- Upper housing of a four-module rail meter, 230/400 V. It shuts in the live parts and shows the display.
- Datum: centre of the meter; z up from the rail's lips.
- Base: rim 72 x 90 mm at z = 15.5. Posts at x = ±17, y = ±27.4 end at z = 28, for 2.9 x 9.5 mm screws with 5.5 mm heads.
- Four current bars, x = ±8.5 and ±25.5, lie flush with the rim and need holding down.
- Eight terminal screws stand on them at y = ±38.2: heads 8 mm across, tops at z = 30.6, turned from above.
- Main board: 66 x 40 mm, top at z = 51.2, to be held on its pin rows.
- Face: window 40 x 16 mm at x = -2, over a display of 44 x 21 mm; 3 mm lamp at (-16, -14); keys 6 x 5.5 mm at (27, ±4).
- Front to DIN 43880: 45 mm long, z = 44 to 60.
- Flame-rated; -20 to +40 °C; 10,000 a year.

Everything here is a matter of covering live metal while leaving access to it. I mould the case in flame-rated PC-ABS with 1.6 mm walls, as one stepped shell that opens straight up and down.

Over each terminal a 6.5 mm shaft rises to z = 41. The screw's head lies about 10 mm down, out of a finger's reach, and at 8 mm across it cannot fall out. Walls hang from the ceiling between the terminals, 1.2 mm thick at their tips. The cross walls end at z = 15.5, on the bars, and hold them in place.

The case screws sit in wells that run from the shoulder at z = 44 down to the posts. Short 9.5 mm screws therefore reach, and their heads are sunk.

Four ribs come down from the face to z = 51.2 and keep the main board on its pins, so it needs no screws. The key openings leave 0.2 mm all round. All openings lie in the mould's direction, so it needs no slides.

The part in FreeCAD (millimetres):

```python
"""Meter case."""

import FreeCAD as App
import Part
from FreeCAD import Vector
from math import radians, tan

DRAFT = 0.5
PLAY = 0.2  # a side, between moulded pieces
TAPPING_HEAD = 5.5
TAPPING_HOLE = 3.2
METER_W, NOSE_L = 72, 45
METER_L, METER_WALL, RIB_T = 90, 1.6, 1.2
METER_SPLIT = 15.5
DECK = 33
SHOULDER = 44
FACE = 60
POLE_PITCH = 17
BULKHEAD_Y = 32.4
FRAME_Y = 38.2
DRIVER_D = 6.5
SHAFT_TOP = 41
CASE_SCREW_Y = 27.4
KEEPER_X = 22
KEEPER_L = 4
BOARD_T = 1.6
POWER_Z = 28
MAIN_Z = 49.6
WINDOW_W, WINDOW_L, WINDOW_X = 40, 16, -2
KEY_X = 27
KEY_PITCH = 8
KEY_W = 6
KEY_L = 5.5
LAMP_AT, LAMP_D = (-16, -14), 3
CASE_POSTS = [(sx * POLE_PITCH, sy * CASE_SCREW_Y) for sx in (-1, 1) for sy in (-1, 1)]
KEYS = [(KEY_X, KEY_PITCH / 2), (KEY_X, -KEY_PITCH / 2)]
MAIN_TOP, CEILING = MAIN_Z + BOARD_T, FACE - METER_WALL


def lean(height, draft=DRAFT):
    """What a drafted feature loses across, over its height."""
    return 2 * abs(height) * tan(radians(draft))


def grid(x_pitch, y_pitch, columns, rows):
    """Points of a grid centred on the origin."""
    return [((i - (columns - 1) / 2) * x_pitch, (j - (rows - 1) / 2) * y_pitch)
            for i in range(columns) for j in range(rows)]


def copies(shape, points):
    """A copy of the shape moved to each (x, y)."""
    return [shape.translated(Vector(x, y, 0)) for x, y in points]


def rectangle(width, length, z, radius=0):
    """A centred rectangular wire at height z, with rounded corners if a radius is given."""
    u, v = width / 2 - radius, length / 2 - radius
    corners = [Vector(u, v, z), Vector(-u, v, z), Vector(-u, -v, z), Vector(u, -v, z)]
    if not radius:
        return Part.makePolygon(corners + corners[:1])
    arcs = [Part.makeCircle(radius, corner, Vector(0, 0, 1), 90 * i, 90 * (i + 1))
            for i, corner in enumerate(corners)]
    edges = []
    for arc, following in zip(arcs, arcs[1:] + arcs[:1]):
        edges += [arc, Part.makeLine(arc.Vertexes[-1].Point, following.Vertexes[0].Point)]
    return Part.Wire(edges)


def block(width, length, wide_z, narrow_z, radius=0):
    """A drafted block, sized at its wide end."""
    loss = lean(narrow_z - wide_z)
    wide = rectangle(width, length, wide_z, radius)
    narrow = rectangle(width - loss, length - loss, narrow_z, radius - loss / 2 if radius else 0)
    return Part.makeLoft([wide, narrow], True, True)


def peg(d, from_z, to_z, draft=DRAFT):
    """A round boss or core pin of diameter d at from_z; it narrows toward to_z, or widens with a negative draft."""
    height = to_z - from_z
    return Part.makeCone(d / 2, (d - lean(height, draft)) / 2, abs(height),
                         Vector(0, 0, from_z), Vector(0, 0, height))


def terminal_walls(root_z, bulkhead_y):
    """Bulkheads and partitions that shut each terminal into a pocket, from a floor or ceiling to the joint."""
    thick, end = RIB_T + lean(METER_SPLIT - root_z), (METER_L - METER_WALL) / 2
    bulkhead = block(METER_W - METER_WALL, thick, root_z, METER_SPLIT)
    partition = block(thick, end - bulkhead_y, root_z, METER_SPLIT)
    return (copies(bulkhead, grid(0, 2 * bulkhead_y, 1, 2))
            + copies(partition, grid(POLE_PITCH, end + bulkhead_y, 3, 2)))


def case_form(inset):
    """The stepped form of the case, outside or, set in by the wall, inside."""
    steps = [(METER_L, METER_SPLIT), (METER_L, DECK - inset)]
    for y, low, high in ((BULKHEAD_Y + METER_WALL / 2, DECK, SHOULDER), (NOSE_L / 2, SHOULDER, FACE)):
        steps += [(y - inset, low - inset), (y - inset - lean(high - low) / 2, high - inset)]
    outline = steps + [(-y, z) for y, z in reversed(steps)]
    points = [Vector(-METER_L / 2, y, z) for y, z in outline]
    profile = Part.Face(Part.makePolygon(points + points[:1]))
    form = block(METER_W - 2 * inset, METER_L - 2 * inset, METER_SPLIT, FACE, radius=0.8 if inset else 2)
    return form.common(profile.extrude(Vector(METER_L, 0, 0)))


def face_openings():
    window = Part.Face(rectangle(WINDOW_W, WINDOW_L, CEILING, 0.5)).extrude(Vector(0, 0, METER_WALL))
    lamp = Part.makeCylinder(LAMP_D / 2, METER_WALL, Vector(0, 0, CEILING))
    return copies(window, [(WINDOW_X, 0)]) + copies(lamp, [LAMP_AT])


shafts = grid(POLE_PITCH, 2 * FRAME_Y, 4, 2)  # the live screws lie 10 down these shafts
case = case_form(0).fuse(
    copies(peg(DRIVER_D + 2 * METER_WALL, DECK, SHAFT_TOP), shafts)
    + copies(block(DRIVER_D - 1, 2 * METER_WALL, DECK, SHAFT_TOP),
             grid(POLE_PITCH, 2 * (BULKHEAD_Y + METER_WALL), 4, 2))
).removeSplitter()
case = case.cut(case_form(METER_WALL))

case = case.fuse(terminal_walls(DECK - METER_WALL, BULKHEAD_Y)).removeSplitter()
# ribs hold the main board down on its pin rows
ribs = copies(block(RIB_T + PLAY, KEEPER_L, CEILING, MAIN_TOP),
              grid(2 * KEEPER_X, NOSE_L - METER_WALL - KEEPER_L, 2, 2))
posts = copies(block(TAPPING_HEAD + 3.3, TAPPING_HEAD + 4.3, SHOULDER - METER_WALL, POWER_Z, radius=2),
               grid(2 * POLE_PITCH, 2 * CASE_SCREW_Y + 1, 2, 2))
case = case.fuse(ribs + posts).removeSplitter()

case = case.cut(copies(peg(TAPPING_HEAD + 0.7, SHOULDER, POWER_Z + METER_WALL), CASE_POSTS))
case = case.cut(copies(Part.makeCylinder(TAPPING_HOLE / 2, SHOULDER - POWER_Z, Vector(0, 0, POWER_Z)), CASE_POSTS))
case = case.cut(copies(peg(DRIVER_D, DECK - METER_WALL, SHAFT_TOP, -DRAFT), shafts))

key = Part.Face(rectangle(KEY_W + 2 * PLAY, KEY_L + 2 * PLAY, CEILING, 1)).extrude(Vector(0, 0, METER_WALL))
case = case.cut(face_openings() + copies(key, KEYS))

result = case.removeSplitter()
Part.show(result)
```
